Please design the panel that closes the nose of our outdoor patrol robot below the bonnet. Datum: the floor midway between the wheels, nose toward -y, z up.

- Bonnet: meets the panel's front edge at z 447, at y -359 in the middle and y -350 at x ±158.
- Shoulders: flat faces at x ±158, joined to it for good.
- Bumper neck: ends below it at z 249, 102 wide, y -302.
- Tray: its foam edge needs a wall to press on at y -297.5, z 358 to 364.
- Two M40 headlamps look ahead from x ±62, z 408. Each has a 44 rim and needs 24 of depth and room for a 46 nut behind.
- One 22 mm ultrasonic sensor looks ahead at x 0, z 427.

The bumper's edge, at y -448 in the middle and swept back to y -411 at x ±155, takes the knocks, so the panel carries only its fittings. Near anything the robot creeps, and stops within 7 mm of the edge's first touch. It sees sun, rain and spray. We need 100 a year, and there is no money for a mould.

Without a mould, and with this many recesses, I print it in ASA, which stands sun, and paint it. The walls are 3 mm.

The lamps sit in two pockets whose back wall is at y -310, so they are mounted about 47 mm behind the front face, out of the way of knocks. Each pocket's floor falls about 15° toward the front and lets rain run out. The sensor has a 22.3 mm hole in the upright brow between the pockets, with a low collar round it.

Below the lamps the face slopes forward to a lip at y -391 in the middle, 57 mm behind the bumper's edge, then returns to a chin that meets the bumper's neck. The panel's outer corners, at x ±155 and z 343, reach y -400. That is only 11 mm behind the edge there, and leaves 4 mm when the robot stops within 7 mm of a touch. Inside, a shelf at z 364 ends in a rib that hangs 12 mm down at y -297.5. The tray's foam presses on that rib.

Flanges 3 mm thick along x ±158 give the bond to the shoulders its area. Two 3.2 mm holes in each take 3 mm pins that line up the seam.

CAD program (build123d, mm):

```python
"""Front panel."""

import functools
from build123d import *

WALL, HULL_T = 3, 2
DECK_Z = 528
SKIRT_Z = 310
NOSE_X = 158
HIP = (260, 0, 385)  # where shoulder, flank and skirt meet
HULL = [
    [(0, 0, DECK_Z), (100, 0, DECK_Z), (0, 100, DECK_Z)],  # deck
    [(137, -150, DECK_Z), (104, 300, DECK_Z), (228, 0, 486)],  # deck slope
    [(228, 0, 486), (219, 320, 482), HIP],  # flank
    [HIP, (250, 325, 410), (254, -52, SKIRT_Z)],  # skirt
]
HULL_SEAM = [(-52, SKIRT_Z), HIP[1:], (-88, 486), (-88, 560)]  # y, z of the hull's front edge
BONNET = [[(0, -358, 447), (100, -358, 447), (0, -180, DECK_Z)], [(158, -351, 448), (234, -240, 481), (135, -180, 524)]]
BROW = [[(0, -359, 447), (40, -359, 447), (0, -359, 400)], [(40, -359, 447), (158, -350, 447), (40, -359, 400)]]
LIP = [
    [(0, -359, 404), (40, -359, 404), (0, -391, 332)],  # the slope under the lamps
    [(40, -359, 404), (40, -391, 332), (150, -383, 332)],
    [(0, -391, 332), (100, -391, 332), (0, -340, 314)],  # its underside
]
CHIN = [
    [(0, -302, 250), (50, -302, 250), (0, -318, 320)],
    [(51, -302, 250), (51, -280, 250), (66, -312, 296)],
]
CHIN_WING = [  # on each side it blends the chin into the lip
    [(42, -338, 314), (114, -338, 314), (68, -314, 293)],
    [(114, -338, 314), (114, -300, 314), (68, -314, 293)],
    [(42, -338, 314), (42, -300, 314), (68, -314, 293)],
]
SHOULDER = [
    [(258, -212, 496), HIP, (242, -348, 256)],  # side
    [(236, -371, 322), (247, -220, 494), (258, -212, 496)],  # bevel
    [(155, -400, 343), (236, -371, 322), (247, -220, 494)],  # front slope
    [(155, -400, 343), (236, -371, 322), (145, -395, 292)],  # front
    [(145, -395, 292), (241, -361, 272), (135, -366, 247)],  # underside
    [(195, -195, 530), (258, -212, 496), (165, -284, 473)],  # top, front
    [(195, -195, 530), (258, -212, 496), (262, -110, 507)],  # top
    [(195, -195, 530), (165, -284, 473), (176, -190, 508)],  # top, inner
    [HIP, (0, *HIP[1:]), (260, *HULL_SEAM[2])],  # rear
    [(155, -400, 343), (145, -395, 292), (120, -350, 315)],  # inner
]
SHOULDER_X, SHOULDER_Z = 118, 247
SONAR_WEDGE = [
    BROW[1],
    BONNET[1],
    [(208, -346, 442), (222, -345, 370), (236, -240, 481)],
]
ARCH = [(-342, SHOULDER_Z + 4), (-265, SKIRT_Z + 2), (20, SKIRT_Z + 2), (20, 200), (-342, 200)]  # y, z round the front tyre
LAMP_POCKET = [
    [(0, -310, 0), (100, -310, 0), (0, -310, 100)],  # back
    [(0, -374, 366), (100, -374, 366), (0, -310, 383)],  # floor
    [(148, -356, 0), (128, -310, 0), (148, -356, 100)],  # outer cheek
]
POCKET_X, POCKET_Z = (25, 147), 433
BAY_X = 232
BAY_Y = -290
LAP = 15
SEAL_GAP = 2
NOSE_WINDOW = [(-345, 240), (-320, 340), (-320, 444), (-175, 503), (-50, 503), (-50, 240)]  # through the flanges that join nose and shoulders
DECK_OPENING = [(58, -202), (110, -156), (110, -70), (84, -70), (84, 165)]  # under the turret
LAMP_X, LAMP_Z, LAMP_D = 62, 408, 40
SONAR_X, SONAR_Z, SONAR_D = 188, 427, 22
BEACON_Y = -272
DROP_SENSOR, DROP_SIZE = (192, 258), (45, 14, 14)
BUTTON_D = 22.3
PAD_X, PAD_Y = 212, (-262, -70)  # where the nose stands on the tray
NOSE_PIN_AT, TIP_PIN_AT = [(-320, 453), (-120, 510), (-333, 420), (-355, 290)], [(180, -372), (225, -335)]  # pins that locate the bonded seams
SONAR_COLLAR = (28.4, 33, 2)
DROP_FRAME = 3
BROW_MITRE = [[(0, -359, 447), (40, -359, 447), (0, -335, 432)], [(40, -359, 447), (158, -350, 447), (40, -335, 432)]]  # between bonnet and front panel
TIP_SEAM = [(155, -400, 343), (236, -371, 322), (245, *ARCH[1])]  # between a shoulder and its tip
SILL_X, SILL_Y, SILL_HOLE = 226, -312, (188, -330, 345)  # inner edges of the flanges on that seam, and the way for the drop sensor's lead
TRAY_T = 2
TUB_Z = (200, 362)
TRAY_PLAN = [(242.2, -294), (251.6, -24), (252.4, -10), (239.4, 318), (238, 326), (237.4, 341.5)]  # it follows nose, hull and tail at TRAY_GAP
TRAY_Z = TUB_Z[1] + TRAY_T
TRAY_GAP = 3.5
DECK_X = 108
GROMMET = (6.4, 3)
INSERT_SEAT = (5, 10)
SEAM_PIN, SEAM_PIN_HOLE = (3, 8), 3.2
HANGING = (Align.CENTER, Align.CENTER, Align.MAX)


def slab(x, y, z):
    """A block between two values on each axis; one number for x is a half width."""
    x = x if isinstance(x, tuple) else (-x, x)
    return Solid.make_box(x[1] - x[0], y[1] - y[0], z[1] - z[0], Plane((x[0], y[0], z[0])))


def facet(corners, inside):
    """The plane through three corners, looking away from a point inside."""
    a, b, c = map(Vector, corners)
    normal = (b - a).cross(c - a).normalized()
    return Plane(a, z_dir=normal if normal.dot(a - Vector(inside)) > 0 else -normal)


def faceted(block, facets, inside, wall=0.0, both=True):
    """A block with facets sliced off it, on both sides or on +x alone; wall sets them back."""
    with BuildPart() as body:
        add(block)
        for corners in facets:
            for side in (1, -1) if both else (1,):
                plane = facet([(side * x, y, z) for x, y, z in corners], (side * inside[0], *inside[1:]))
                split(bisect_by=plane.offset(-wall), keep=Keep.BOTTOM)
    return body.part


def across(outline, x0, x1=None, grow=0.0):
    """A side view (y, z) extruded along x."""
    x0, x1 = (-x0, x0) if x1 is None else (x0, x1)
    with BuildPart() as body:
        with BuildSketch(Plane.YZ.offset(x0)):
            Polygon(*outline, align=None)
            if grow:
                offset(amount=grow, kind=Kind.INTERSECTION)
        extrude(amount=x1 - x0, dir=(1, 0, 0))
    return body.part


def both_sides(half):
    """An outline from its +x half."""
    return [*half, *((-x, y) for x, y in reversed(half) if x)]


def upright(outline, z0, z1, grow=0.0):
    """A plan (x, y) extruded along z."""
    with BuildPart() as body:
        with BuildSketch(Plane.XY.offset(z0)):
            Polygon(*outline, align=None)
            if grow:
                offset(amount=grow, kind=Kind.INTERSECTION)
        extrude(amount=z1 - z0, dir=(0, 0, 1))
    return body.part


def broken(profile):
    """A turned profile as (radius, z), with its chamfers drawn out."""
    corners, out = [Vector(p[0] / 2, p[1]) for p in profile], []
    for k, (corner, given) in enumerate(zip(corners, profile)):
        ways = (corners[k - 1], corners[(k + 1) % len(corners)]) if len(given) > 2 else ()
        out += [corner + (other - corner).normalized() * given[2] for other in ways] or [corner]
    return [(p.X, p.Y) for p in out]


def turned(profile):
    with BuildPart() as body:
        with BuildSketch(Plane.XZ):
            Polygon(*broken(profile), align=None)
        revolve(axis=Axis.Z)
    return body.part


def ring(bore, d, z0, z1, edge=0.0):
    cut = (edge,) if edge else ()
    inner = cut if bore else ()
    return turned([(bore, z0, *inner), (d, z0, *cut), (d, z1, *cut), (bore, z1, *inner)])


UP = (0, 0, 1)
DOWN = (0, 0, -1)
RIGHT = (1, 0, 0)
FRONT = (0, -1, 0)
BACK = (0, 1, 0)
SIDES = (1, -1)


def at(point, way=UP):
    return Plane(point, z_dir=way).location


def pairs(x, ys, z, way=UP):
    return [at((side * x, y, z), way) for y in ys for side in SIDES]


def sunk(places, depth):
    return [place * Pos(0, 0, -depth) for place in places]


def on_facet(corners, inside, point, way, side=1):
    """Where a line through a point meets a facet."""
    flip = lambda p: (side * p[0], *p[1:])
    plane, point, way = facet([flip(c) for c in corners], flip(inside)), Vector(flip(point)), Vector(way)
    point += way * ((plane.origin - point).dot(plane.z_dir) / way.dot(plane.z_dir))
    return Plane(point, x_dir=Vector(RIGHT) - plane.z_dir * plane.z_dir.X, z_dir=plane.z_dir).location


def holes(places, d, depth):
    with Locations(*places):
        Cylinder(d / 2, depth, align=HANGING, mode=Mode.SUBTRACT)


def pinned(places):
    holes(sunk(places, -SEAM_PIN[1] / 2 - 0.5), SEAM_PIN_HOLE, SEAM_PIN[1] + 1)


NOSE_SCREWS = pairs(PAD_X, PAD_Y, TUB_Z[1], DOWN)
NOSE_GROMMETS = pairs(SILL_HOLE[0], SILL_HOLE[1:2], TRAY_Z + WALL)
SONARS = [on_facet(BROW[0], (0, 0, 400), (0, 0, SONAR_Z), BACK), *(on_facet(BROW[1], (0, 0, 400), (SONAR_X, 0, SONAR_Z), BACK, side) for side in SIDES)]
HEADLAMPS = [at((side * LAMP_X, LAMP_POCKET[0][0][1], LAMP_Z), FRONT) for side in SIDES]
BEACON_AT = on_facet(BONNET[0], (0, 0, 400), (0, BEACON_Y, 0), UP)
DROP_SENSORS = [on_facet(SHOULDER[4], (200, -250, 400), (DROP_SENSOR[0], 0, DROP_SENSOR[1]), BACK, side) for side in SIDES]
NOSE_PINS = [at((side * NOSE_X, y, z), (side, 0, 0)) for side in SIDES for y, z in NOSE_PIN_AT]
TIP_PINS = [on_facet(TIP_SEAM, (200, -350, 250), (*spot, 0), UP, side) for side in SIDES for spot in TIP_PIN_AT]


@functools.cache
def hull_form(wall=0.0):
    return faceted(slab(300, (-120, 500), (200, 600)), HULL, (0, 0, 400), wall)


def ahead_of_hull(lap=0.0):
    return across([(-450, 200), (HULL_SEAM[0][0] + lap, 200), *((y + lap, z) for y, z in HULL_SEAM), (-450, 560)], 300)


def lap_under_hull(cover, gap, *zones):
    """Tongues that lie under the hull; inside the cover's form they grow into its wall."""
    with BuildPart() as tongue:
        add(list(zones))
        add(hull_form(HULL_T + gap) + (hull_form(1) & cover), mode=Mode.INTERSECT)
        add(hull_form(HULL_T + gap + WALL), mode=Mode.SUBTRACT)
    return tongue.part


def beside_the_deck(over_tray=2):
    """Where the hull laps over the nose."""
    return slab((DECK_X + 3, 300), (-120, 20), (TRAY_Z + over_tray, 600))


@functools.cache
def front_form(wall=0.0):
    """Nose and both shoulders."""
    past = 20 * bool(wall)
    with BuildPart() as shoulder:
        add(faceted(slab((SHOULDER_X + wall, 300), (-450, 20), (SHOULDER_Z + wall, 600)), SHOULDER, (200, -250, 400), wall, both=False))
        add(faceted(slab((150, 240), (-360, -220), (360, 500)), SONAR_WEDGE, (180, -300, 420), wall, both=False))
    pocket = faceted(slab((POCKET_X[0] - wall, POCKET_X[1] + wall), (-400, -300), (350, POCKET_Z + wall)), LAMP_POCKET, (80, -350, 410), -wall, both=False)
    wing = faceted(slab((30, 130), (-350, BAY_Y + past), (280, 320)), CHIN_WING, (70, -300, 310), wall, both=False)
    with BuildPart() as front:
        add(faceted(slab(NOSE_X + 10, (-400, 20), (330, 600)), [*BONNET, *BROW, *HULL[:2]], (0, 0, 400), wall))
        add(faceted(slab(300, (-230, 20), (330, 600)), [*BONNET, *HULL[:3], SHOULDER[0]], (0, 0, 400), wall))
        add(faceted(slab(NOSE_X - 8 - wall, (-400, BAY_Y + past), (314 + wall, 404)), LIP, (0, -300, 400), wall))
        add(faceted(slab(66 - wall, (-330, BAY_Y + past), (250 + wall, 330)), CHIN, (0, BAY_Y, 300), wall))
        add([wing, wing.mirror(Plane.YZ)])
        add([shoulder.part, shoulder.part.mirror(Plane.YZ)])
        add([pocket, pocket.mirror(Plane.YZ)], mode=Mode.SUBTRACT)
        add(ahead_of_hull(past), mode=Mode.INTERSECT)
    return front.part


@functools.cache
def front_shell():
    flange = (front_form() & slab((NOSE_X - WALL, NOSE_X + WALL), (-400, -80), (240, 600))) - across(NOSE_WINDOW, 200)
    sill = (front_form() & (under_the_shoulder(WALL) - under_the_shoulder(-WALL))) - slab((0, SILL_X), (SILL_Y, 0), (200, 400)) - Pos(SILL_HOLE) * ring(0, 16, -30, 0)
    tongue = (lap_under_hull(front_form(), SEAL_GAP, beside_the_deck()) & ahead_of_hull(LAP)) - ahead_of_hull(-WALL)
    rib = TRAY_PLAN[0][1] - TRAY_GAP
    pads = [slab((PAD_X - 12, 300), (y - 12, y + 12), (TRAY_Z, TRAY_Z + 16)) for y in PAD_Y[:2]]
    floor = slab((0, 300), (-400, rib), (TRAY_Z, TRAY_Z + WALL)) + slab((NOSE_X, 300), (rib, PAD_Y[0] - 11), (TRAY_Z, TRAY_Z + WALL)) + slab((0, 300), (rib - WALL, rib), (TRAY_Z - 12, TRAY_Z))
    wall_ahead = slab((NOSE_X, 300), (SILL_Y - WALL, SILL_Y), (300, TRAY_Z + 1)) - under_the_shoulder()
    floor = front_form() & (floor + pads + wall_ahead)  # it closes the bay ahead of the tray, bears the tray's seal and lines the wheel arch
    with BuildPart() as shell:
        add(front_form())
        add(front_form(WALL), mode=Mode.SUBTRACT)
        add([flange, flange.mirror(Plane.YZ), sill, sill.mirror(Plane.YZ), tongue, tongue.mirror(Plane.YZ)])
        add(slab(BAY_X, (BAY_Y, 50), (200, 400)), mode=Mode.SUBTRACT)
        add([across(ARCH, 100, 300), across(ARCH, -300, -100), upright(both_sides(DECK_OPENING), 480, 560)], mode=Mode.SUBTRACT)
        add([floor, floor.mirror(Plane.YZ)])
        add([sonar * ring(*SONAR_COLLAR[:2], -1, SONAR_COLLAR[2], 0.5) for sonar in SONARS])
        with Locations(*DROP_SENSORS):
            Box(DROP_SIZE[0] + 2 * DROP_FRAME, DROP_SIZE[1] + 2 * DROP_FRAME, 4)
        pinned(NOSE_PINS + TIP_PINS)
        holes(sunk(NOSE_SCREWS, TRAY_T), *INSERT_SEAT)
        holes(NOSE_GROMMETS, GROMMET[0], WALL)
        holes(SONARS, SONAR_D + 0.3, 24)
        holes(HEADLAMPS, LAMP_D + 0.4, WALL + 1)
        holes([BEACON_AT], BUTTON_D, WALL + 1)
        with Locations(*DROP_SENSORS):
            Box(DROP_SIZE[0] + 0.4, DROP_SIZE[1] + 0.4, 2 * DROP_SIZE[2] + 2, mode=Mode.SUBTRACT)
    return shell.part


def over_the_brow():
    return faceted(slab(NOSE_X, (-450, 50), (440, 600)), BROW_MITRE, (0, -200, 520))


@functools.cache
def make_front_panel():
    with BuildPart() as panel:
        add(front_shell())
        add(slab(NOSE_X, (-450, 50), (200, 600)), mode=Mode.INTERSECT)
        add(over_the_brow(), mode=Mode.SUBTRACT)
    return panel.part


def under_the_shoulder(lift=0.0):
    return faceted(slab((NOSE_X, 300), (-450, ARCH[1][0]), (200, 400)), [TIP_SEAM], (200, -350, 250), -lift, both=False)


result = make_front_panel()
```
